A 7.5 kg battery rides in an open tray on a tracked carrier, and two of these hold it down against jolts of 5 g. The tray's two brims are the datum plane: each has an M6 nut 79 mm from the battery's centre line and ends at 89 mm. The battery is 110 mm wide with edges rounded to 5 mm, and lies on foam pads; its top must end up 90.5 mm above the brims, with the pads squeezed. Its carrying handle begins 20 mm to one side of the strap's middle. Hirers' mechanics take it off with a hand key, in rain and mud. Yearly quantity: 400.

Each strap holds half of 7.5 kg at 5 g, 184 N. A strip of S235, laser-cut and bent four times into a hat, does it in one piece, with no weld and no loose buckle.

It is 25 mm wide, which leaves 7.5 mm to the handle, and 3 mm thick. Taken as a simple beam, its top sees 184 x 117 / 8 = 2.7 Nm, or 72 MPa.

Inside it is 114 mm wide, 2 mm clear of the battery on each side. The bends have 3 mm inside radius, smaller than the battery's 5 mm edges, so the flat top bears and not the corners.

The legs set the squeeze: the underside of the top lies 90.5 mm above the feet, so the screws pull down until the feet meet the brims, and nobody can overtighten the battery. The feet end level with the brims. Their 7 mm holes give M6 screws some play. The strap is painted.

The part in CadQuery (millimetres):

```python
"""Battery strap. Drawn lying on its top. Its screws draw the battery down into the pads, until its feet meet the tray."""

import math
import cadquery as cq

SIDES = (1, -1)  # left, right
BATTERY = (110, 230, 160)
BUFFER_FITTED = 2
BAY_Z = 104
BAY_TOP = 183
BAY_T = 4
BAY_BRIM = 28
BAY_W = BATTERY[0] + 2 * (BAY_T + BUFFER_FITTED)
FOAM_FITTED = 5.5
BATTERY_Z = BAY_Z + BAY_T + FOAM_FITTED
STRAP_W = 25
STRAP_T = 3
STRAP_HOLE = 7
STRAP_SCREW_X = BAY_W / 2 + 18


def hat_section(wide, high, span, thick, length):
    """Sheet bent to a U that stands on its floor, with its brims turned outward to the span."""
    outer, inner = wide / 2, wide / 2 - thick
    half = [(outer, 0), (outer, high - thick), (span / 2, high - thick), (span / 2, high), (inner, high), (inner, thick)]
    hat = cq.Workplane("XZ").polyline(half + [(-x, z) for x, z in reversed(half)]).close().extrude(length / 2, both=True)
    for radius, corners in ((2 * thick, [(outer, 0), (inner, high)]), (thick, [(inner, thick), (outer, high - thick)])):
        hat = (
            hat.edges("|Y")
            .filter(lambda e: any(math.dist((abs(e.Center().x), e.Center().z), corner) < 1e-4 for corner in corners))
            .fillet(radius)
        )
    return hat


BAY_SPAN = BAY_W + 2 * BAY_BRIM
STRAP_HAT = (BATTERY[0] + 2 * (BUFFER_FITTED + STRAP_T), BATTERY_Z + BATTERY[2] + STRAP_T - BAY_TOP, BAY_SPAN, STRAP_T)

strap = (
    hat_section(*STRAP_HAT, STRAP_W)
    .faces(">Z")
    .workplane(origin=(0, 0, 0))
    .pushPoints([(s * STRAP_SCREW_X, 0) for s in SIDES])
    .hole(STRAP_HOLE)
)

result = strap
```
